Under the nose of a spraying drone hang a terrain radar (90 g) and a pilot's camera (70 g). Design what carries them.

Datum: midway between the two rear mounting points, on their downward face; x forward, z up.
- Rear mounting: two 4.2 mm tapping screws from below at x 0, y ±44, z 0.
- Front mounting: two M4 screws from below at x 70, y ±44, z −4.
- Terrain radar: two M4 threads in its top face at x 32, y ±18. Its body spans x 2 to 54, y ±34.
- Camera: two M4 threads at x 82, y ±18. Its body spans x 60 to 100, y ±26, but reaches only x 96 in its uppermost 22 mm. Its lens, 16 mm across, looks forward with its front at x 101 and its centre 34 mm below the top face.
- Both top faces lie at z −27.5.
- Their leads go up near x −12, y 0.

Expect vibration, spray and washing. 4,000 a year.

The load is only 160 g, so stiffness against vibration and easy mounting decide the shape. I mould a shallow upturned tray in glass-filled nylon with 2.5 mm walls, 127 mm long and 124 mm wide.

The sensors screw up against the underside of its roof. A skirt runs all round and reaches 20.5 mm below their top faces. It stiffens the roof and shelters the sensors' upper bodies. The top of the lens is 26 mm below its top face, so it looks out under the skirt.

Four hollow posts rise from the roof to the mounting faces, 25 mm at the rear and 21 mm at the front. They keep the same wall, so they don't sink or warp the roof, and screws go up inside them from below.

Skirt and posts lean 3° and 5°, so the whole tray draws straight out of a two-part mould. A 14 mm hole passes the leads.

The model, in build123d:

```python
"""Sensor tray. Drawn in the drone's coordinates: the brief's datum lies at x 296, y 0, z -36."""

from math import radians, tan
from build123d import *

ADD = Mode.ADD
CUT = Mode.SUBTRACT
BOTH = (1, -1)
COVE = 1.2
NOSE_X = 320
TRAY_Z, TRAY_POSTS = -61, [(296, s * 44, -36) for s in BOTH] + [(366, s * 44, -40) for s in BOTH]  # x, y, top
TERRAIN_X, CAMERA_X, SENSOR_SCREW = 328, 378, 18
AXES = {"X": Plane.YZ, "Y": Plane.XZ, "Z": Plane.XY}


def outline(corners):
    """A face through corners (u, v) or (u, v, radius)."""
    area = sum(a[0] * b[1] - a[1] * b[0] for a, b in zip(corners, [*corners[1:], corners[0]]))
    with BuildSketch() as sketch:
        Polygon(*[c[:2] for c in corners[::1 if area > 0 else -1]], align=None)
        for u, v, radius in (c for c in corners if len(c) > 2 and c[2]):
            fillet(sketch.vertices().sort_by_distance((u, v, 0))[0], radius)
    return sketch.face()


def rect(u0, u1, v0, v1, radius=0):
    return [(u0, v0, radius), (u1, v0, radius), (u1, v1, radius), (u0, v1, radius)]


def oblong(length, width, radius=0, at=(0, 0)):
    return rect(at[0] - length / 2, at[0] + length / 2, at[1] - width / 2, at[1] + width / 2, radius)


def station(along, start, end):
    """The plane at start that faces end. Sketches lie in (y, z) along X, (x, z) along Y and (x, y) along Z; the second value is the sign of v."""
    base, sign = AXES[along], -1 if along == "Y" else 1
    way = sign if end > start else -sign
    return Plane(base.z_dir * sign * start, base.x_dir, base.z_dir * way), way


def prism(corners, start, end, draft=0, along="Z", mode=ADD, edge=0):
    """Extrudes an outline from start to end, narrowing by the draft; edge rounds its far end."""
    plane, way = station(along, start, end)
    solid = Solid.extrude(outline([(c[0], way * c[1], *c[2:]) for c in corners]), (0, 0, abs(end - start)))
    if draft:
        solid = solid.draft(solid.faces().sort_by(Axis.Z)[1:-1], Plane.XY, draft)
    if edge:
        solid = solid.fillet(edge, solid.faces().sort_by(Axis.Z)[-1].edges())
    return add(plane * solid, mode=mode)


def pegs(spots, d, start, end, draft=0, along="Z", mode=ADD):
    """Round bosses or holes, d across at start."""
    plane, way = station(along, start, end)
    height = abs(end - start)
    peg = Solid.make_cone(d / 2, d / 2 - height * tan(radians(draft)), height) if draft else Solid.make_cylinder(d / 2, height)
    return add([plane * Pos(u, way * v) * peg for u, v in spots], mode=mode)


def blend(builder, radius, pick=lambda edge: True):
    """Rounds the corners in which the last feature meets the piece."""
    fillet(builder.edges(Select.NEW).filter_by(pick), radius)


TRAY_SCREWS = [(x, s * SENSOR_SCREW) for x in (TERRAIN_X, CAMERA_X) for s in BOTH]

with BuildPart() as tray:
    for inset, mode in ((0, ADD), (2.5, CUT)):
        with BuildPart(mode=mode) as body:
            prism(rect(270 + inset, 397 - inset, -62 + inset, 62 - inset, 6 - inset), TRAY_Z - 23, TRAY_Z - inset, 3, edge=COVE + 2.5 - inset)
            with BuildPart():
                for x, y, top in TRAY_POSTS:
                    prism(oblong((26 if x < NOSE_X else 46) - 2 * inset, 20 - 2 * inset, 5 - inset / 2, (x, y)), TRAY_Z - 4, top - inset, 5, edge=1)
            blend(body, COVE)
    pegs([(x, y) for x, y, _ in TRAY_POSTS] + TRAY_SCREWS, 4.6, TRAY_Z - 5, 0, mode=CUT)
    pegs([(284, 0)], 14, TRAY_Z - 3, TRAY_Z + 1, 2, mode=CUT)

result = tray.part
```
